The floor of an indoor transformer case, 400 a year, lets in the air that removes 2.1 kW and leaves through 465 cm² of outlets; no opening may pass a 12 mm finger. From the middle of its underside, feet below and core supports above (285 to 345 out) have 9 mm holes 324 out, at mid-depth and 245 to front and rear; a centre support is bolted M8 80 to front and rear, and M8 earth studs stand 235 in front, bolted through the floor, and, 248 left, 235 behind, welded on so that nothing sticks out over a fork. Side walls, 712 apart inside, take M6 screws 15 up and 235 to front and rear, have conduit openings from 38 up, and fold in to 332 out at their edges; end panels, 562 apart inside, take M6 screws 20 up and 202 out; on forks 540 over, the core presses about 1 kN on each side, 312 out.

This part is an air inlet, a tie between the feet and the lower fixing for four walls. One 2 mm steel sheet serves, punched on a turret, folded up on all four sides and powder coated. Round both earth studs the sheet is masked and stays bare, as the coat would insulate them.

One punch makes all 280 slots, each 36 x 9.5. At 3.2 cm² apiece they give about 900 cm², nearly twice the outlets, so the floor is not what throttles the draught. The 9.5 width stops a 12 mm finger. Both slot fields end 275 out, clear of the side supports.

The front and rear flanges are 32 high. On the forks the load lies 42 outside their edges, and these flanges stiffen the slotted sheet against it; how far the floor bends must be tested. The side flanges are only 25 high, which leaves 13 below the largest conduit opening for a lock nut.

Notched corners let the walls' folded edges pass. Holes of 8.75 in the flanges take clinch nuts, as 2 mm is too thin for a good M6 thread.

The part in build123d (millimetres):

```python
"""Floor pan. Pan with four upturned flanges and the air inlets. Origin: the middle of its underside."""

from build123d import *

WIDTH = 715
DEPTH = 565  # over the front and rear panels
SKIN_T = 1.5
PAN_T = 2
CLEAR_M8 = 9
CLINCH_HOLE = 8.75  # for a self-clinching nut M6 behind each screw
BODY_D = DEPTH - 2 * SKIN_T  # over the flanges that the panels lie on
FOOT_H = 90
ANCHOR_X = 324
SIDE_FLANGE = 25
SIDE_SCREW_Y, SIDE_SCREW_Z = 235, 105
OPENING_W = WIDTH - 2 * SIDE_FLANGE
SILL_SCREW_X, SILL_SCREW_Z = 202, 110
HOOD_W = OPENING_W - 2  # length of the front and rear flanges, which end between the walls' folded edges
SILL_HOLE, SILL_HOLE_Z = 4, 100  # a spare hole under each sill screw
VENT_W = 9.5
PAN_W = WIDTH - 2 * SKIN_T
SILL_H, PAN_FLANGE = 32, 25  # front and rear; the side flanges stay under a conduit's lock nut
INLET_L, INLET_PITCH, INLET_COUNT, INLET_X = 36, (17, 42), (14, 10), 160  # two fields of slots
BASE_BOLT_Y = (-245, 0, 245)
CENTRE_BOLT_Y = 80
EARTH_STUD_Y = 235
SIDES = (-1, 1)


def bent(points, t, radius=None):
    """The section of a sheet t thick whose middle line runs through the points; the inner radius is t unless one, or a list of them, is given."""
    spots = [Vector(p) for p in points]
    ways = [(b - a).normalized() for a, b in zip(spots, spots[1:])]
    radii = radius if isinstance(radius, list) else [radius or t] * len(ways)
    setbacks = [0, *((r + t / 2) * (a - b).length / (a + b).length for r, a, b in zip(radii, ways, ways[1:])), 0]
    with BuildSketch() as section:
        with BuildLine():
            faces = []
            for side in SIDES:
                shifts = [Vector(-way.Y, way.X) * side * t / 2 for way in ways]
                flats = [Line(spots[n] + shifts[n] + way * setbacks[n], spots[n + 1] + shifts[n] - way * setbacks[n + 1]) for n, way in enumerate(ways)]
                for before, after in zip(flats, flats[1:]):
                    TangentArc(before @ 1, after @ 0, tangent=before % 1)
                faces.append(flats)
            Line(*[flats[0] @ 0 for flats in faces])
            Line(*[flats[-1] @ 1 for flats in faces])
        make_face()
    return section.sketch


def trough(width, flange, t):
    """A channel on its back, which lies at 0; the flanges rise, or hang if flange is negative."""
    web, half = t / 2 if flange > 0 else -t / 2, (width - t) / 2
    return bent([(-half, flange), (-half, web), (half, web), (half, flange)], t)


BASE_BOLTS = [(side * ANCHOR_X, y) for side in SIDES for y in BASE_BOLT_Y]
CENTRE_BOLTS = [(0, side * CENTRE_BOLT_Y) for side in SIDES]
FRONT_STUD = (0, -EARTH_STUD_Y)
SILL_NUTS = [Plane((x * SILL_SCREW_X, y * (BODY_D / 2 - PAN_T), SILL_SCREW_Z - FOOT_H), z_dir=(0, -y, 0)).location for y in SIDES for x in SIDES]
PAN_SIDE_NUTS = [Plane((x * (PAN_W / 2 - PAN_T), y * SIDE_SCREW_Y, SIDE_SCREW_Z - FOOT_H), z_dir=(-x, 0, 0)).location for x in SIDES for y in SIDES]

with BuildPart() as pan:
    extrude(Plane.YZ * trough(BODY_D, SILL_H, PAN_T), HOOD_W / 2, both=True)
    extrude(Plane.XZ * trough(PAN_W, PAN_FLANGE, PAN_T), BODY_D / 2 - 3 * PAN_T, both=True)
    with Locations(*SILL_NUTS, *PAN_SIDE_NUTS):
        Hole(CLINCH_HOLE / 2, PAN_T)
    with Locations(*[Plane((side * SILL_SCREW_X, 0, SILL_HOLE_Z - FOOT_H), z_dir=(0, 1, 0)) for side in SIDES]):
        Hole(SILL_HOLE / 2)
    with BuildSketch():
        with Locations(*[(side * INLET_X, 0) for side in SIDES]):
            with GridLocations(*INLET_PITCH, *INLET_COUNT):
                SlotOverall(INLET_L, VENT_W, rotation=90)
        with Locations(*BASE_BOLTS, *CENTRE_BOLTS, FRONT_STUD):
            Circle(CLEAR_M8 / 2)
    extrude(amount=PAN_T, mode=Mode.SUBTRACT)

result = pan.part
```
